This part ends the fixed half of a spraying drone's folding arm; it carries the outer arm's hinge, and half of the cone on which a hand-screwed sleeve locks the arm straight. Measured from the vertical M4 fold pin along the arm (x) and from the arm's axis sideways (y, pin at 24 mm), it meets an octagonal aluminium arm, 33.5 mm across flats from x = -64.5 to -13, with M3 threads at x = -50 and -21 in top and sides; the outer arm's knuckle, 23.6 mm high, and its round back, 33.6 mm across at x = 10 and widening 0.55° a side outwards; the sleeve's cone, 41.6 mm across at x = 10 and narrowing 4° a side to x = 44; and a catch, the claw, 10 mm thick with an 18.2 mm gap on an M3 pin at (1, -33), which lies along the fixed arm in flight and swings out 143° to hold the next arm folded; this part stops it at both ends. Leads pass through the middle, a rotor at x = 373 lifts with up to 118 N, and 6,000 a year face spray and dust.

The rotor puts 118 x 0.373 = 44 N m on the hinge. I mould the socket in glass-filled nylon, with a slide from each end: one forms the arm's seat, the other the cable way, the trough and the fork's gap.

A moulded seat has draft and would let the arm rock. Eight lands are therefore milled parallel, 33.55 mm across flats, over 51 mm of the arm. The 42 mm barrel leaves 4.2 mm of wall over them, and six screws hold the arm.

The fork's two ears hold the pin above and below the knuckle, 45 mm over all, and pockets core them into ribs. Past the fork only the half away from the pin continues, so the outer arm can swing out. The trough's edges leave the face with a 5 mm radius, because the bending peaks there; I estimate 51 MPa, still to be tested. A lip with a 26 mm bore keeps the leads off the arm's cut end.

A lug holds the claw's pin, and its face stops the claw when it is swung out. Stowed, the claw should rest on a 4 mm peg at x = -12, but the claw has a pocket there, 3.8 mm deep, and turns about 2.6° too far, until its heel meets the lug. The peg must move to x = -7.5, where the claw has its full 10 mm.

CAD program (build123d, mm):

```python
"""Hinge socket."""

import math
from collections import namedtuple
from functools import cache
from build123d import *

FOLD_R = 329  # centre to fold pin, along the arm
SIDES = (1, -1)
CLEAR = {3: 3.4, 4: 4.5, 5: 5.5}
Bore = namedtuple("Bore", "at along d depth tap tap_depth ream sink", defaults=(0, 0, 0, 0))


def tan(angle):
    return math.tan(math.radians(angle))


def polar(r, angle):
    return r * math.cos(math.radians(angle)), r * math.sin(math.radians(angle))


def turned(point, angle):
    """A point of the plan, turned about the origin."""
    c, s = polar(1, angle)
    return point[0] * c - point[1] * s, point[0] * s + point[1] * c


def inset(outline, by):
    """A polygon with every side moved inward."""
    ring = [Vector(*p) for p in outline]
    hand = math.copysign(1, sum(a.cross(b).Z for a, b in zip(ring, ring[1:] + ring[:1])))
    moved = []
    for a, b, c in zip(ring[-1:] + ring[:-1], ring, ring[1:] + ring[:1]):
        m, n = (Vector(0, 0, hand).cross(side).normalized() for side in (b - a, c - b))
        moved.append(tuple(b + (m + n) * (by / (1 + m.dot(n))))[:2])
    return moved


def drafted(outline, z0, z1, draft=1.0, plane=Plane.XY):
    """A prism that has the outline at z0 and leans inward towards z1."""
    with BuildPart() as prism:
        for z, by in ((z0, 0), (z1, abs(z1 - z0) * tan(draft))):
            with BuildSketch(plane.offset(z)):
                add(Face(Wire.make_polygon(inset(outline, by))))
        loft(ruled=True)
    return prism.part


def oblong(x0, x1, y0, y1):
    return [(x0, y0), (x1, y0), (x1, y1), (x0, y1)]


def octagon(flats):
    return [polar(flats / 2 / math.cos(math.pi / 8), 22.5 + 45 * k) for k in range(8)]


def peg(at, along, d, length, draft=0.0):
    """A round bar from a point; with draft it narrows towards its far end."""
    plane, far = Plane(origin=at, z_dir=along), d / 2 - length * tan(draft)
    return Solid.make_cone(d / 2, far, length, plane) if draft else Solid.make_cylinder(d / 2, length, plane)


def spun(profile, axis=Axis.Z):
    """A profile of (radius, distance along the axis), turned all round."""
    with BuildPart() as solid:
        with BuildSketch(Plane.XZ if axis == Axis.Z else Plane.XY):
            add(Face(Wire.make_polygon(profile if axis == Axis.Z else [(along, r) for r, along in profile])))
        revolve(axis=axis)
    return solid.part


def drillings(holes):
    """What drills, reamers and taps take away."""
    cuts = []
    for h in holes:
        r, full = (h.ream or h.d) / 2, max(h.tap, h.ream or h.d) / 2
        mouth = [(full, 0), (full, h.tap_depth), (r, h.tap_depth)] if h.tap else [(h.sink / 2, 0), (r, h.sink / 2 - r)] if h.sink else [(r, 0)]
        cuts.append(spun([(0, 0), *mouth, (r, h.depth), (0, h.depth + 0.6 * r)]).moved(Plane(origin=h.at, z_dir=h.along).location))
    return cuts


END_FLATS = 33.5
INNER_TO = FOLD_R - 13
SOCKET_SCREWS = [(x, way) for x, ways in ((-50, ((0, 1, 0), (0, -1, 0), (0, 0, 1))), (-21, ((0, 1, 0), (0, -1, 0), (0, 0, 1)))) for way in ways]  # from the fold pin
PIVOT_Y = 24
SEAT_X = 10
BARREL_D, BARREL_FROM = 42, -64
SEAT_FLATS, SEAT_LAND, SEAT_RELIEF, SLIDE_DRAFT = END_FLATS + 0.05, 6, 0.3, 0.55  # the inner arm's milled end bears on eight lands, milled parallel
LOCK_D, LOCK_TAPER, TROUGH_TO = 41.6, 4, 44  # a cone, half on each part, that the sleeve wedges shut
TROUGH_ROOT = 5  # radius with which the trough's edges leave the socket's face; they butt on the tongue's half of the cone
TONGUE_D = 33.6
LEAD_WAY = 26  # a nylon lip in each half keeps the leads off the cut ends of the inner arm and the tube
KNUCKLE_H = 12
EAR_H = 22.5
FORK_BACK = -10
SLEEVE_D = 47
CLAW_AT = (1, -33)
CLAW_T = 10
CLAW_ANGLE = 143
LUG_H = 9
CLAW_HEEL = (6.5, CLAW_T / 2)
PAD_R = 21.3  # seats of the screws in the barrel; their tips stay inside the lands of the inner arm
SOCKET_HOLES = [Bore(tuple(Vector(x, 0, 0) + Vector(way) * PAD_R), tuple(-Vector(way)), CLEAR[3], 5) for x, way in SOCKET_SCREWS]
SOCKET_HOLES += [Bore((0, PIVOT_Y, EAR_H), (0, 0, -1), 4.1, 2 * EAR_H + 1), Bore((*CLAW_AT, LUG_H), (0, 0, -1), 3.2, 2 * LUG_H + 1)]


def lock_r(x):
    return LOCK_D / 2 - (x - SEAT_X) * tan(LOCK_TAPER)


def parted(outline, high, draft=1.0, plane=Plane.XY):
    """A prism that leans inward both ways from a parting at z = 0."""
    return drafted(outline, 0, high, draft, plane) + drafted(outline, 0, -high, draft, plane)


def pilot_cores(at, d, high):
    """A moulded lead for a pin's hole, which is drilled to size."""
    return [peg((*at, 0), (0, 0, s), d, high, -0.6) for s in SIDES]


def trough(to):
    """The socket's trough and the tongue's back have this one taper, so that the sleeve presses them together."""
    return peg((SEAT_X, 0, 0), (1, 0, 0), TONGUE_D, to - SEAT_X, -SLIDE_DRAFT)


def beside_trough():
    """The room for the tongue's half of the cone; its floor forms the trough's edges."""
    wide, between = (drafted(oblong(0, 26, -half, half), SEAT_X, SEAT_X + TROUGH_TO, -SLIDE_DRAFT, Plane.YZ) for half in (26, TONGUE_D / 2 + 0.1))
    with BuildPart() as room:
        add(wide)
        fillet(room.edges().sort_by_distance((SEAT_X, 0, 0))[0], TROUGH_ROOT)
        add(between)  # the tongue swings out between the two radii
    return room.part


def arm_seat():
    """As moulded, with stock on its lands."""
    end, mouth = INNER_TO - FOLD_R, BARREL_FROM - 1
    with BuildPart() as seat:
        add(drafted(octagon(END_FLATS + SEAT_RELIEF), end, mouth, -SLIDE_DRAFT, Plane.YZ))
        for k in range(8):
            add(drafted([turned(p, 45 * k) for p in oblong(SEAT_FLATS / 2 - 0.6, BARREL_D / 2, -SEAT_LAND / 2, SEAT_LAND / 2)], end, mouth, SLIDE_DRAFT, Plane.YZ), mode=Mode.SUBTRACT)
        add(drafted(octagon(END_FLATS - 0.4), BARREL_FROM + 2, BARREL_FROM, -20, Plane.YZ))  # lead-in
    return seat.part


def socket_cores():
    """The inner arm's seat, and the cable way with the trough and the fork's gap."""
    seat_end = INNER_TO - FOLD_R
    with BuildPart() as front:
        add(spun([(0, seat_end), (LEAD_WAY / 2, seat_end), (LEAD_WAY / 2 + 0.1, seat_end + 1.5), (16, seat_end + 4.5), (16.4, SEAT_X), (0, SEAT_X)], Axis.X))
        add(trough(SEAT_X + TROUGH_TO))
        add(beside_trough())
        add(drafted(oblong(8, 40, -KNUCKLE_H, KNUCKLE_H), FORK_BACK, SEAT_X, -SLIDE_DRAFT, Plane.YZ))
    return arm_seat(), front.part


@cache
def socket_moulding():
    stop_y = CLAW_AT[1] + turned(CLAW_HEEL, 180 + CLAW_ANGLE)[1]
    ear = [(-13.5, 6), (SEAT_X, 6), (SEAT_X, 17), (7.5, 27), (2, 32), (-13.5, 32)]
    fan = [[(-11, 10), (-5, 10), (-4.4, 19.2), (-11, 21.2)], [(-3, 9), (8, 9), (7.9, 18), (6.2, 24.5), (4.4, 24), (3.6, 20.2), (-2.6, 18.8)], [(-11, 23.5), (-4.4, 21.6), (-4, 26), (0, 28.5), (0, 30), (-11, 30)]]
    lug = [(-7, -16), (-4.2, CLAW_AT[1] - 2), (-1.2, CLAW_AT[1] - 5.3), (3.2, CLAW_AT[1] - 5.3), (5.5, CLAW_AT[1] - 3), (6, stop_y), (SEAT_X, stop_y), (SEAT_X, -16)]
    with BuildPart() as socket:
        add(parted(ear, EAR_H))
        add(parted(lug, LUG_H))
        for s in SIDES:
            add([drafted(pocket, s * EAR_H, s * (KNUCKLE_H + 3.5), 2) for pocket in fan], mode=Mode.SUBTRACT)
            add(drafted(oblong(-2.5, 7.4, -28.8, -19), s * LUG_H, s * 1.5, 2), mode=Mode.SUBTRACT)
        add(spun([(0, BARREL_FROM), (BARREL_D / 2, BARREL_FROM), (BARREL_D / 2, 5), (SLEEVE_D / 2 - 0.5, 7), (SLEEVE_D / 2 - 0.5, SEAT_X), (LOCK_D / 2, SEAT_X),
                  (lock_r(TROUGH_TO - 1), TROUGH_TO - 1), (lock_r(TROUGH_TO) - 0.3, TROUGH_TO), (0, TROUGH_TO)], Axis.X))
        for x, way in SOCKET_SCREWS:
            add(peg(Vector(x, 0, 0) + Vector(way) * 19, way, 7.5, PAD_R - 19))
        for s in SIDES:
            add(peg((-35.5, 0, s * 19), (0, 0, s), 13, 3, 5))  # round plugs, moulded in one with it
        add(peg((-12, -19, 0), (0, -1, 0), 4, -CLAW_AT[1] - CLAW_T / 2 - 19))  # for the stowed claw to rest on; here it meets a pocket, and must move to x = -7.5
        add([*socket_cores(), *pilot_cores((0, PIVOT_Y), 3.2, EAR_H), *pilot_cores(CLAW_AT, 2.5, LUG_H)], mode=Mode.SUBTRACT)
    return socket.part


with BuildPart() as socket:
    add(socket_moulding())
    add(drafted(octagon(SEAT_FLATS), INNER_TO - FOLD_R, BARREL_FROM, 0, Plane.YZ), mode=Mode.SUBTRACT)
    add(drillings(SOCKET_HOLES), mode=Mode.SUBTRACT)

result = socket.part
```
